Sewing-machine bed, 20,000 a year, carrying the arm above and oiled shuttle and feed gear below. Datum: x from centreline, y from handwheel end, z from table; sewing face z 56.
- Base: opening 169 x 312, side ledges at z 50 reaching in to x ±72, the +x one notched through at y 28 to 46 and 264 to 282 for the bed's hinge lugs. Hinge tongues, 6 mm, along x at y 37 and 273, z 50.
- Arm foot: M6 threads at (0,19), (±27,68); 5 mm dowels at (-15,18), (12,76). Rods pass down between y 27 and 60.
- 8 mm shafts along y, with thrust faces: shuttle (x 0, z 29) y 82.1 and 230.9; feed (45,22) and lift (-48,34) y 48.1 and 223.9.
- Rocker: M5 pivot, x 0, z 45, face y 60.
- Race: seat z 46.5, M3 screws at x ±32, y 243.3.
- Needle plate: 1.5 thick, x -40 to 82.5, y 218 to 256, M3 screws at (-33,228), (74,237); then a 60 mm dovetail slide, M4 ball catch at (15,303).
Needle and foot press with 62 N at y 244.

One piece has to hold six bearings, the race and the arm in line, so I cast it in iron, in sand. Iron also runs well against oiled steel shafts, which saves bushes.

The plate is 310 x 167 mm and 6 mm thick, 1 mm clear of the base all round. Ribs 4.5 mm wide and 9 mm deep stiffen it and stay inside the ledges. Bearing lugs hang below with 4 mm of iron round each 8 mm bore and about 15 mm of length. Their thrust faces are milled and the bores reamed in line. The cast walls of both openings stand 1.5 mm behind the neighbouring milled faces, so a rough or shifted casting cannot touch the moving parts.

Dowel holes are reamed together with the arm, since they place the needle over its hole. The needle plate lies in a 1.5 mm recess. The slide's dovetail continues from it and keeps a 4 mm ledge on each side of the opening. Draft is 1.5 to 2 degrees.

The model, in CadQuery:

```python
"""Bed."""

from math import radians, tan
import cadquery as cq

HINGE_Z = 50
HINGE_YS = (37, 273)
TONGUE_D = 6
BED_W, BED_L, BED_CORNER, BED_Z0, TOP = 167, 310, 10, 50, 56
DRAFT = 1.5
NEEDLE_Y = 244
PLATE_T, PLATE_X0, PLATE_Y0, PLATE_Y1, SLIDE_W, DOVETAIL = 1.5, -40, 218, 256, 60, 60
LIGHT_PRESS = 0.01  # on an m6 dowel in sintered steel or cast iron
ROCK_D = 8
ARM_T = 8
ROCKER = (0, 45)
SHUTTLE = (0, 29)
FEED = (45, 22)
LIFT = (-48, 34)
ARMS_Y = 48
ROCKER_Y = 60
CRANK_Y = 82
FEED_BAR_Y = 232
RACE_TOP = 46.5
RACE_SCREW_X = 32


def block(x0, x1, y0, y1, radius):
    return (
        cq.Sketch()
        .polygon([(x0, y0), (x1, y0), (x1, y1), (x0, y1), (x0, y0)])
        .vertices()
        .fillet(radius)
    )


def level(z):
    return cq.Workplane("XY", origin=(0, 0, z))


SHUTTLE_LUGS = ((CRANK_Y + 0.1, 97), (FEED_BAR_Y - 1.1, 215))  # y of face and back
ROCK_LUGS = ((ARMS_Y + 0.1, 63), (FEED_BAR_Y - ARM_T - 0.1, 209))
LUGS = [(axis, ys) for axis, spans in ((SHUTTLE, SHUTTLE_LUGS), (FEED, ROCK_LUGS), (LIFT, ROCK_LUGS)) for ys in spans]
LUG_R, ROCKER_LUG_R, HINGE_LUG_Z = 8, 6, 43
SET_BACK = 1.5  # the cast walls of both openings stand behind the milled faces of the lugs, clear of rocker and feed dog
PILLAR_ROOM, SHUTTLE_ROOM = (-32, 32, 25, ROCKER_Y + SET_BACK, 6), (-26, 26, SHUTTLE_LUGS[1][0] - SET_BACK, 296, 6)
RACE_PAD = (RACE_SCREW_X - 5, RACE_SCREW_X + 6, NEEDLE_Y - 4.8, NEEDLE_Y + 5, 2)
FOOT_SCREWS = ((0, 19), (-27, 68), (27, 68))
FOOT_DOWELS = ((-15, 18), (12, 76))  # they keep the needle to its hole and to the hook; bed and arm are reamed for them as a pair
PLATE_SCREWS, DETENT = ((-33, 228), (74, 237)), (15, 303)
RIB_Z, RIB_DRAFT = 41, 2


def lug(axis, r, face, back, bore):
    """Hangs under the bed, from a machined face to a cast back."""
    x, z = axis
    out = 1 if face > back else -1
    section = (
        cq.Sketch()
        .polygon([(-r, z - r), (r, z - r), (r + 1, BED_Z0), (-r - 1, BED_Z0), (-r, z - r)])
        .vertices("<Y")
        .fillet(0.75 * r)
        .reset()
        .push([(0, z)])
        .circle(bore / 2, mode="s")
    )
    front = face + out * 2.5
    drafted = (
        cq.Workplane("YZ")
        .polyline([(front, BED_Z0), (back, BED_Z0), (back + out * BED_Z0 * tan(radians(DRAFT)), 0), (front, 0)])
        .close()
        .extrude(BED_W, both=True)
    )
    return cq.Workplane("XZ", origin=(x, face, 0)).placeSketch(section).extrude(face - back).intersect(drafted)


def rib_outline(inset=0):
    """The outside of the ribs, drawn in by the draft."""
    x0, x1 = 65.5 + inset, 70 - inset
    y0, y1 = 8 + inset, 302 - inset
    y2, y3 = 104 + inset, 184.5 - inset
    corners = [
        (-x1, y0), (-x0, y0), (-x0, y2), (x0, y2), (x0, y0), (x1, y0),
        (x1, y1), (x0, y1), (x0, y3), (-x0, y3), (-x0, y1), (-x1, y1),
    ]
    return (
        cq.Sketch()
        .polygon(corners + corners[:1])
        .vertices("not (<Y or >Y)")
        .fillet(3 + inset)
        .reset()
        .vertices("<Y or >Y")
        .fillet(2 - inset)
        .reset()
    )


def make_ribs():
    height = BED_Z0 - RIB_Z
    inset = height * tan(radians(RIB_DRAFT))
    middle = block(-65.5 - inset, 65.5 + inset, 108.5 - inset, 180 + inset, 3 + inset)
    return (
        level(RIB_Z)
        .placeSketch(rib_outline(inset), rib_outline().moved(cq.Location(cq.Vector(0, 0, height))))
        .loft(ruled=True)
        .cut(level(RIB_Z).placeSketch(middle).extrude(height, taper=RIB_DRAFT))
    )


def bed_casting():
    bed = (
        level(BED_Z0)
        .placeSketch(block(-BED_W / 2, BED_W / 2, 0, BED_L, BED_CORNER))
        .extrude(TOP - BED_Z0, taper=DRAFT)
        .edges(">Z")
        .fillet(2.5)
    )
    bed = bed.union(level(TOP).placeSketch(block(-63.5, -50, 34, 82, 5)).extrude(1, taper=30))  # number pad
    bed = (
        bed.union(make_ribs())
        .edges(cq.selectors.BoxSelector((-72, 6, BED_Z0 - 1), (72, 304, BED_Z0 + 1), boundingbox=True))
        .fillet(2)
    )
    for room in (PILLAR_ROOM, SHUTTLE_ROOM):
        bed = bed.cut(level(BED_Z0).placeSketch(block(*room)).extrude(TOP - BED_Z0, taper=-DRAFT))
    for axis, (face, back) in LUGS:
        bed = bed.union(lug(axis, LUG_R, face, back, ROCK_D))
    bed = bed.union(lug(ROCKER, ROCKER_LUG_R, ROCKER_Y, ROCKER_Y + 8, 5))
    # pads for the race
    pad = level(BED_Z0).placeSketch(block(*RACE_PAD)).extrude(RACE_TOP - BED_Z0, taper=DRAFT)
    bed = bed.union(pad).union(pad.mirror("YZ"))
    for y in HINGE_YS:
        hinge_lug = block(66, BED_W / 2 - 0.1, y - 7.5, y + 7.5, 4)
        bed = bed.union(level(BED_Z0).placeSketch(hinge_lug).extrude(HINGE_LUG_Z - BED_Z0, taper=DRAFT))
    return bed


def make_bed():
    bed = bed_casting()

    # needle plate and slide
    plate_z = TOP - PLATE_T
    bed = bed.cut(level(plate_z).placeSketch(block(PLATE_X0, BED_W, PLATE_Y0, PLATE_Y1, 6)).extrude(PLATE_T))
    half = SLIDE_W / 2
    top_half = half - PLATE_T / tan(radians(DOVETAIL))
    bed = bed.cut(
        cq.Workplane("XZ", origin=(0, PLATE_Y1, plate_z))
        .polyline([(-half, 0), (half, 0), (top_half, PLATE_T), (-top_half, PLATE_T)])
        .close()
        .extrude(PLATE_Y1 - BED_L)
    )

    # screws and dowels of the foot
    bed = bed.cut(level(BED_Z0).pushPoints(FOOT_SCREWS).circle(6.6 / 2).extrude(8))
    bed = bed.cut(level(TOP).pushPoints(FOOT_DOWELS).circle((5 - LIGHT_PRESS) / 2).extrude(-7))

    # threads for plate, race, detent and tongues
    bed = bed.copyWorkplane(level(plate_z)).pushPoints(PLATE_SCREWS).cskHole(3, 4, 90, depth=7)
    race_screws = [(side * RACE_SCREW_X, NEEDLE_Y - 0.7) for side in (-1, 1)]
    bed = bed.cut(level(RACE_TOP).pushPoints(race_screws).circle(3 / 2).extrude(9.5))
    bed = bed.cut(level(BED_Z0).pushPoints([DETENT]).circle(4 / 2).extrude(6))
    bed = bed.cut(level(HINGE_LUG_Z).pushPoints([(75, y) for y in HINGE_YS]).circle(4 / 2).extrude(6.3))

    # reamed holes for the hinge tongues
    for y in HINGE_YS:
        bed = bed.cut(
            cq.Workplane("XY", origin=(BED_W / 2, y, HINGE_Z))
            .polyline([(0, 0), (0, TONGUE_D / 2), (-21, TONGUE_D / 2), (-21 - 0.3 * (TONGUE_D - 0.2), 0)])
            .close()
            .revolve(360, (0, 0, 0), (1, 0, 0))
        )
    return bed


result = make_bed()
```
